- Fills the neckline of a humanoid's torso, round the base of its turning neck.
- Heights are above the floor; x = 0 is the robot's middle, and y points back.
- It stands on a flat metal plate at z = 1,388, with M3 threads at x = ±49, y = 5. The plate reaches only from y = -26 to y = 56; in front of it and behind it the torso is open below, and the air passes there.
- The neck turns by 45° each way about x = 0, y = 5. A column of 25 mm diameter comes up through the collar, and above z = 1,420 the neck widens to 74 × 52 mm.
- The head's cables rise beside the column and swing with it.
- Air for a computer under the plate is drawn in round the neck.
- The torso's covers leave a neckline 116 mm wide in front and 124 mm behind, at its lower edges, and some 130 mm wide where the covers meet. The lower edge lies at z = 1,388, y = -72 in front, and at z = 1,408 behind. No gap should show at its edge.
- No load. 300 a year.

The neck's wide part sweeps a circle of about 90 mm, too large to leave open. The collar passes under it instead: its top lies at z = 1,416, 4 mm below.

A hole of 58 mm round the column leaves some 16 mm all round, for cables that swing and for the air.

The foot is about 165 mm wide, well beyond the neckline, so its edge hides under the torso's covers at the sides and behind. From there the sides slope in to 112 mm at the top.

In front the edge doesn't hide: the foot ends at y = -70, level with the covers' edge, and a gap of 1.5 to 4 mm shows between them, widest toward the neckline's corners. The covers' designer is therefore asked to raise their front edge by 8 mm, to z = 1,396, before the moulds are cut. It then lies over the foot by 2 mm or more, at the corners too. The collar suits that edge as it is: its front slopes back beneath the covers, and stays 1 mm or more clear of them.

The shape is a shallow cup with a 2.5 mm wall, moulded in PC-ABS and left unpainted. It draws straight up, and so do the neck's hole, two small ports in front and the screw pockets. Two posts inside stand on the plate's threads. Their screws go in from above, so the collar can be fitted once the plate is in place.

The model, in FreeCAD:

```python
"""Collar."""

import FreeCAD as App
import Part
from FreeCAD import Vector
import math

NECK_Y = 5
WALL = 2.5
COLLAR_ROWS = [(1385, -84, 84, -73, 92, 4), (1394, -80, 80, -65, 86, 4), (1404, -72, 72, -54, 78, 4), (1416, -56, 56, -38, 64, 4)]
COLLAR_PORTS = [(-24, -52), (24, -52)]
PLATE = 8
ROOF_Z = 1380
COLLAR_SPOTS = [(-49, NECK_Y), (49, NECK_Y)]
NECK_BASE = 1412


def section(z, x0, x1, y0, y1, n):
    """The outline at height z."""
    x, half, edges = (x0 + x1) / 2, (x1 - x0) / 2, []
    full = 0.5 ** (1 / n) - 0.5 ** 0.5
    quarter = [(1, 0), (1, 0.27 + 1.2 * full), (0.78 + 1.3 * full, 0.78 + 1.3 * full), (0.27 + 1.2 * full, 1)]
    for far in (y0, y1):
        poles = [Vector(x + half * u, far * v, z) for u, v in quarter + [(-u, v) for u, v in quarter[::-1]]]
        curve = Part.BSplineCurve()
        curve.buildFromPolesMultsKnots(poles, [4, 1, 2, 1, 4], [0, 1, 2, 3, 4], False, 3)
        edges.append(curve.toShape())
    return Part.Wire(edges)


def even(rows):
    """Rows at even steps, on curves that pass through the given ones and never overshoot them."""
    steps = [math.hypot(b[0] - a[0], 1.5 * max(abs(v - u) for u, v in zip(a[1:5], b[1:5]))) for a, b in zip(rows, rows[1:])]
    rates = [[(v - u) / h for u, v in zip(a, b)] for a, b, h in zip(rows, rows[1:], steps)]
    slopes = [rates[0], *([2 * p * q / (p + q) if p * q > 0 else 0 for p, q in zip(a, b)] for a, b in zip(rates, rates[1:])), rates[-1]]
    out, count = [], len(rows) * 3 // 2 + 1
    for i in range(count):
        s, k = i * sum(steps) / (count - 1), 0
        while k < len(steps) - 1 and s > steps[k]:
            s, k = s - steps[k], k + 1
        t, h = s / steps[k], steps[k]
        out.append([(1 + 2 * t) * (1 - t) ** 2 * a + t * (1 - t) ** 2 * h * p + t * t * (3 - 2 * t) * b + t * t * (t - 1) * h * q
                    for a, b, p, q in zip(rows[k], rows[k + 1], slopes[k], slopes[k + 1])])
    return out


def body(rows, wall=0):
    """A smooth solid through the rows, or with a wall the room inside it, which is shut where the solid narrows."""
    rows, wires = even(rows), []
    for k, row in enumerate(rows):
        a, b = rows[max(k - 1, 0)], rows[min(k + 1, len(rows) - 1)]
        slopes = [(b[i] - a[i]) / (b[0] - a[0]) for i in range(1, 5)]
        mean = sum(map(abs, slopes)) / 4
        sink = wall * (1 if k in (0, len(rows) - 1) else mean / math.hypot(1, mean))
        z = row[0] + math.copysign(sink, slopes[1])
        inward = [max(wall * math.hypot(1, s) - sink * abs(s), 0) for s in slopes]
        sides = [row[i + 1] + inward[i] * (-1) ** i for i in range(4)]
        wires.append(section(z, *sides, row[5]))
    return Part.makeLoft(wires, True, False, False, 8)


FAR = 260


def slope(length, angle):
    return length * math.tan(math.radians(angle))


def well(at, d=10):
    """A post that stands on a face at "at", and the pocket in it for the screw."""
    post = Part.makeCone(d / 2, d / 2 + slope(140, 0.7), 140, at)
    mouth = at - Vector(0, 0, 1)
    depth = 1 + WALL
    outline = [(0, 0), (3.3 / 2, 0), (3.4 / 2, depth), (6.6 / 2, depth), (6.6 / 2 + slope(170, 0.7), 170), (0, 170), (0, 0)]
    profile = Part.Face(Part.makePolygon([mouth + Vector(r, 0, z) for r, z in outline]))
    return post, profile.revolve(mouth, Vector(0, 0, 1), 360)


ROOF_TOP = ROOF_Z + PLATE

outside = body(COLLAR_ROWS)
room = body(COLLAR_ROWS, WALL)
keep = Part.makeBox(2 * FAR, 2 * FAR, FAR, Vector(-FAR, -FAR, ROOF_TOP))

wells = [well(Vector(x, y, ROOF_TOP)) for x, y in COLLAR_SPOTS]
for post, _ in wells:
    room = room.cut(post)

neck = Part.makeCone(58 / 2, 60 / 2, 52, Vector(0, NECK_Y, NECK_BASE + 50 - 52))
ports = [Part.makeCone(4 / 2, 6 / 2, 60, Vector(x, y, NECK_BASE + 40 - 60)) for x, y in COLLAR_PORTS]

result = outside.common(keep)
for tool in (room, neck, *ports, *(pocket for _, pocket in wells)):
    result = result.cut(tool)

Part.show(result)
```
